- Joins a camera, a ring lamp and a gripper to a robot's tool flange. Tool and work weigh up to 2 kg.
- Datum: the flange's axis and face.
- Flange: recess 20 H7, 6 deep; four M5 threads, 8 deep, on a 31.5 circle at 69°, 159°, 249° and 339°; a hole for a 5 mm pin on that circle at 114°.
- Camera, on the front: four M4 screws from behind, at x = -72 and -48, y = -40 and 20.
- Lamp posts: M5 screws from behind at (-30, 38) and (-13, 45).
- Gripper's foot: M5 screws from behind at (29.5, -23.5) and (10.5, -34.5).
- Two cable brackets, M3 from the front: (22.7, 11.4) and (17.3, 18.6); (-26.5, -46.5) and (-17.5, -46.5).
- Camera and lamp, about 0.6 kg, hang some 60 from the axis.
- Dry indoor use; 1,000 a year.

Everything the robot aims with hangs on this plate, so it has to return to the same place after removal. A spigot of 20 g6 (19.980 to 19.993 mm), 3 mm long, centres it in the flange, and a pressed 5 mm pin fixes its angle. A spigot of 19.94 mm would be too loose for that: it would have 0.06 to 0.08 mm of play in the 20 H7 recess, so the plate could swing about the pin by up to 0.08 / 15.75 x 60 = 0.3 mm at 60 mm from it. The g6 spigot has 0.041 mm of play at most, which halves the swing to 0.041 / 15.75 x 60 = 0.16 mm. The pin's hole is reamed in the spigot's set-up, so that both enter the flange together.

The plate is 8 mm thick. Strength does not ask for that: camera and lamp bend it with 0.6 x 9.81 x 60 = 353 N mm, under 1 MPa over an 80 mm width. The flange screws do. Counterbores 5 mm deep sink their heads flush, and the 3 mm left beneath lets M5 x 10 screws reach 7 mm into threads 8 mm deep.

The outline is drawn tight round five corner circles of radius 14 to 22 mm, about 134 x 112 mm overall, so no sharp corner swings past the operator.

I mill it from 6061-T6 in two set-ups: spigot side and front. The bracket holes are tapped M3.

The model, in build123d:

```python
"""Tool plate."""

import math
from typing import NamedTuple
from build123d import *

REAR = Vector(1, 0, 0)
CABLE = Vector(0, 1, 0)
DOWN, UP = Vector(0, 0, -1), Vector(0, 0, 1)
ORIGIN = Vector(0, 0, 0)
STANDING = (Align.CENTER, Align.CENTER, Align.MIN)
HANGING = (Align.CENTER, Align.CENTER, Align.MAX)


class Holes(NamedTuple):
    """Like holes, by their mouths. kind: drill, ream or tap. A through hole's depth is the wall that it passes."""
    name: str
    points: list
    out: Vector
    d: float
    depth: float
    kind: str = "drill"
    blind: bool = False
    pitch: float = 0


class Seat(NamedTuple):
    """A round machined recess, by the middle of its floor. A fit is bored to H7 and has a lead-in."""
    name: str
    at: Vector
    out: Vector
    d: float
    depth: float
    fit: bool = False


def facing(at, out, spin=0):
    """The place at a point whose z points along out."""
    across = CABLE if abs(out.X) > 0.99 else REAR - out * out.X
    return Plane(origin=at, x_dir=across, z_dir=out).location * Rot(0, 0, spin)


def spot(place, *point):
    """Where a point of a placed piece lies."""
    return (place * Pos(Vector(*point))).position


def ring(at, out, pcd, count, first=None):
    """The points of a bolt circle; the first lies half a step round unless it is given."""
    first = 180 / count if first is None else first
    return [spot(facing(at, out, first + 360 * k / count), pcd / 2, 0, 0) for k in range(count)]


def grid(at, out, length, width=0):
    """Two points in a row, or the four corners of a rectangle."""
    return [spot(facing(at, out), u, v, 0) for u in sorted({-length / 2, length / 2}) for v in sorted({-width / 2, width / 2})]


PITCH = {2: 0.4, 2.5: 0.45, 3: 0.5, 4: 0.7, 5: 0.8, 6: 1, 8: 1.25}
CLEAR = {2: 2.4, 2.5: 2.9, 3: 3.4, 4: 4.5, 5: 5.5, 6: 6.6}
LEAD_IN = 0.4
PLAY = 0.0065  # between the spigot and the flange's recess, on each side: the middle of 20 g6
PIN_GRIP = 0.02  # the pin's hole is reamed this much under, in the spigot's set-up
BRACKET_SCREWS, BRACKET_REACH = 9, 10  # a cable bracket's two screws: apart, and from its leg
FLANGE_RECESS = 20
FLANGE_PCD = 31.5
FLANGE_THREADS = Holes("tool threads", ring(ORIGIN, UP, FLANGE_PCD, 4), UP, 5, 8, "tap", True)
FLANGE_PIN_HOLE = Holes("tool pin hole", ring(ORIGIN, UP, FLANGE_PCD, 1, 0), UP, 5, 7, "ream", True)
TOOL_PLATE = [(36, -20, 18, 0), (-8, 32, 22, 0), (-66, 34, 14, 0), (-66, -40, 14, 0), (6, -40, 18, 0)]
TOOL_THICK, TOOL_SPIGOT, TOOL_TURN = 8, 3, 114
LENS_AT = Vector(-60, 32, 0)
CAMERA_SHIFT = -42
GRIPPER_AT = Vector(20, -29, TOOL_THICK)
GRIPPER_TURN = 30
WEDGE_SCREWS = 22
TOOL_SCREW_SEATS = [Seat("counterbore", p.rotate(Axis.Z, TOOL_TURN) + UP * 3, UP, 9.5, TOOL_THICK - 3) for p in FLANGE_THREADS.points]
TOOL_SCREW_HOLES = Holes("flange screws", [s.at for s in TOOL_SCREW_SEATS], UP, CLEAR[5], 3)
TOOL_PIN_HOLE = Holes("flange pin", [FLANGE_PIN_HOLE.points[0].rotate(Axis.Z, TOOL_TURN) + UP * TOOL_THICK], UP, FLANGE_PIN_HOLE.d - PIN_GRIP, TOOL_THICK, "ream")
CAMERA_THREADS = Holes("camera threads", grid(ORIGIN, DOWN, 24, 60), DOWN, 4, 10)
CAMERA_HOLES = Holes("camera screws", [p + LENS_AT + (0, CAMERA_SHIFT, TOOL_THICK) for p in CAMERA_THREADS.points], UP, CLEAR[4], TOOL_THICK)
LAMP_HOLES = Holes("lamp screws", [Vector(x, y, TOOL_THICK) for x, y in ((-30, 38), (-13, 45))], UP, CLEAR[5], TOOL_THICK)
TOOL_BRACKETS = {"tool cables": Pos(28, 21, TOOL_THICK) * Rot(0, 0, 217), "tool hose": Pos(-22, -56.5, TOOL_THICK) * Rot(0, 0, 90)}
TOOL_BRACKET_HOLES = Holes("cable bracket screws", [spot(place, p) for place in TOOL_BRACKETS.values() for p in grid(REAR * BRACKET_REACH, UP, 0, BRACKET_SCREWS)],
                           UP, 3, TOOL_THICK, "tap")
WEDGE_FOOT_HOLES = Holes("plate screws", grid(ORIGIN, DOWN, WEDGE_SCREWS), DOWN, 5, 10, "tap", True)
WEDGE_PLACE = Pos(GRIPPER_AT) * Rot(0, 0, GRIPPER_TURN)
WEDGE_HOLES = Holes("wedge screws", [spot(WEDGE_PLACE, p) for p in WEDGE_FOOT_HOLES.points], UP, CLEAR[5], TOOL_THICK)


def drill(*groups):
    """Cuts groups of holes into the piece that is being built."""
    for g in groups:
        with Locations(*[facing(p, g.out) for p in g.points]):
            Cylinder(g.d / 2, g.depth, align=HANGING, mode=Mode.SUBTRACT)
            if g.blind:
                Cylinder(core_size(g) / 2, core_depth(g), align=HANGING, mode=Mode.SUBTRACT)


def core_size(g):
    """The drill that goes before a tap or a reamer."""
    if g.kind == "tap":
        size = g.d - (g.pitch or PITCH[g.d])
        return round(size, 2) if size < 3 else round(size + 0.01, 1)
    return round(g.d - 0.2, 1) if g.kind == "ream" else g.d


def core_depth(g):
    return g.depth + {"tap": 2 * (g.pitch or PITCH.get(g.d, 1)), "ream": 0.8, "drill": 0}[g.kind]


def bore(*seats):
    for s in seats:
        with Locations(facing(s.at, s.out)):
            Cylinder(s.d / 2, s.depth, align=STANDING, mode=Mode.SUBTRACT)
            if s.fit:
                with Locations((0, 0, s.depth)):
                    Cone(s.d / 2 - LEAD_IN, s.d / 2 + LEAD_IN, 2 * LEAD_IN, align=HANGING, mode=Mode.SUBTRACT)


def flank(a, b):
    """The outward normals where the flank from circle a leaves it and where it meets circle b."""
    span = Vector(b[0] - a[0], b[1] - a[1])
    way = span.normalized()
    if not a[3]:
        normal = way.rotate(Axis.Z, -math.degrees(math.acos((a[2] - b[2]) / span.length)))
        return normal, normal
    p, q = a[3] - a[2], a[3] - b[2]
    normal = way.rotate(Axis.Z, -math.degrees(math.acos((q * q - p * p - span.length ** 2) / (2 * p * span.length))))
    return normal, (span + normal * p) / q


def outline(chain, y=0.0, inset=0.0, plane=Plane.XZ):
    """The outline round a chain of circles, drawn in by inset, on the plane moved by y against its normal."""
    normals = [flank(a, b) for a, b in zip(chain, chain[1:] + chain[:1])]
    with BuildSketch(plane.offset(-y)) as sketch:
        with BuildLine():
            for k, (x, z, r, bow) in enumerate(chain):
                centre, (x2, z2, r2, _) = Vector(x, z), chain[(k + 1) % len(chain)]
                arrive, (leave, meet) = normals[k - 1][1], normals[k]
                start, end = centre + leave * (r - inset), Vector(x2, z2) + meet * (r2 - inset)
                TangentArc(centre + arrive * (r - inset), start, tangent=arrive.rotate(Axis.Z, 90))
                if bow:
                    TangentArc(start, end, tangent=leave.rotate(Axis.Z, 90))
                else:
                    Line(start, end)
        make_face()
    return sketch.sketch


with BuildPart() as piece:
    extrude(outline(TOOL_PLATE, plane=Plane.XY), TOOL_THICK, dir=UP)
    Cylinder((FLANGE_RECESS - 2 * PLAY) / 2, TOOL_SPIGOT, align=HANGING)
    chamfer(piece.edges().sort_by(Axis.Z)[0], LEAD_IN)
    bore(*TOOL_SCREW_SEATS)
    drill(TOOL_SCREW_HOLES, TOOL_PIN_HOLE, CAMERA_HOLES, LAMP_HOLES, WEDGE_HOLES, TOOL_BRACKET_HOLES)

result = piece.part
```
